Design the lower half of a clamp for a medical X-ray tube. Two of them, 150 apart, hold each tube on a moving arm; a separate upper half closes over the tube.

Datum: the tube's axis, x toward the arm.
- Tube: 150 diameter, with a 6 mm dowel hole, 8 deep, facing the arm. It sets the beam's direction.
- Arm: flat face at x 135, with two M8 screws at y ±28. A shim, normally 1.5 thick, must fit between.
- Upper half: two M8 screws at y ±100, heads at x −24; its parting face is at x −1.
- Round sheet covers, 256 inside, fit over the clamp and are fixed to it by M4 screws at ±45° from x. Their notch for the foot is 94 wide.
- Width along the tube: 24 at most; the covers' notch ends 12 from the clamp's middle.
- Load: tube and collimator, 42 kg on two clamps, centred up to 75 beyond the tube's axis from the arm, in any attitude.
- 240 a year.

The profile is flat, so I laser-cut it from 20 mm aluminium 6061-T6. A cut edge is too rough to seat the tube, so the blank keeps stock there and the 150 bore is milled.

The half ring ends at x 1. With the upper half ending at −1, a 2 mm gap remains and the screws really clamp the tube. Its outside diameter is 255.6, which gives the covers a rim to sit on with 0.2 a side.

A foot 90 wide reaches x 133.5 and leaves the shim its 1.5; changing the shim moves the focus. The foot clears the covers' notch by 2 a side. Sideways, 21 kg at 0.134 + 0.075 = 0.209 m gives 43 N m, or about 770 N on screws 56 apart.

A reamed 6 mm hole in the seat holds the dowel that aims the beam. Every saddle has it, so one piece fits both places.

The model, in OpenSCAD:

```openscad
// Tube saddle.

$fn = 96;
FINE = 360;  // facets of the large arcs

SIDES = [1, -1];
PITCH = [[4, 0.7], [8, 1.25]];  // thread diameter, pitch
SPUN = 2;
DOWEL_D = 6;
DOWEL_LENGTH = 20;
TUBE_D = 150;
TUBE_FOOT = 135;
SADDLE_WIDTH = 20;
CUP_R = 128;
SHIM = 1.5;
FOOT_WIDTH = 90;
FOOT_GRIP = 20;
FOOT_HOLES = 56;  // between the foot's bolts

// Threads two pitches past the screws' tips, drilled three pitches further.
// The face under the head is at z = 0, z out of the work.
module tap(d, length) {
    pitch = lookup(d, PITCH);
    core = round(10 * (d - pitch + 0.01)) / 20;
    thread = length + 2 * pitch;
    rotate_extrude()
        polygon([
            [0, 0],
            [0, -thread - 3 * pitch - 0.6 * core],
            [core, -thread - 3 * pitch],
            [core, -thread],
            [d / 2, -thread],
            [d / 2, 0]
        ]);
}

// Reamed hole for a dowel that stands on z = 0.
module dowel_hole(above = DOWEL_LENGTH) {
    rotate_extrude()
        polygon([
            [0, -1 - 0.3 * DOWEL_D],
            [DOWEL_D / 2, -1],
            [DOWEL_D / 2, DOWEL_LENGTH + above],
            [0, DOWEL_LENGTH + above]
        ]);
}

module saddle_profile() {
    difference() {
        union() {
            circle(r = CUP_R - 0.2, $fn = FINE);
            translate([0, -FOOT_WIDTH / 2])
                square([TUBE_FOOT - SHIM, FOOT_WIDTH]);
        }
        translate([-CUP_R, -CUP_R])
            square([CUP_R + 1, 2 * CUP_R]);
        circle(d = TUBE_D, $fn = FINE);
    }
}

// The saddle's foot points to +x.
difference() {
    linear_extrude(height = SADDLE_WIDTH, center = true)
        saddle_profile();

    // cap bolts
    for (side = SIDES)
        translate([-24, side * 100, 0])
            rotate([0, -90, 0])
                tap(8, 40);

    // cup bolts
    for (a = [-45, 45])
        rotate([0, 0, a])
            translate([CUP_R + SPUN, 0, 0])
                rotate([0, 90, 0])
                    tap(4, 12);

    // foot bolts
    for (side = SIDES)
        translate([TUBE_FOOT + FOOT_GRIP, side * FOOT_HOLES / 2, 0])
            rotate([0, 90, 0])
                tap(8, 40);

    // dowel in the saddle's seat; it aims the beam port
    translate([TUBE_D / 2 + 13, 0, 0])
        rotate([0, -90, 0])
            dowel_hole();
}
```
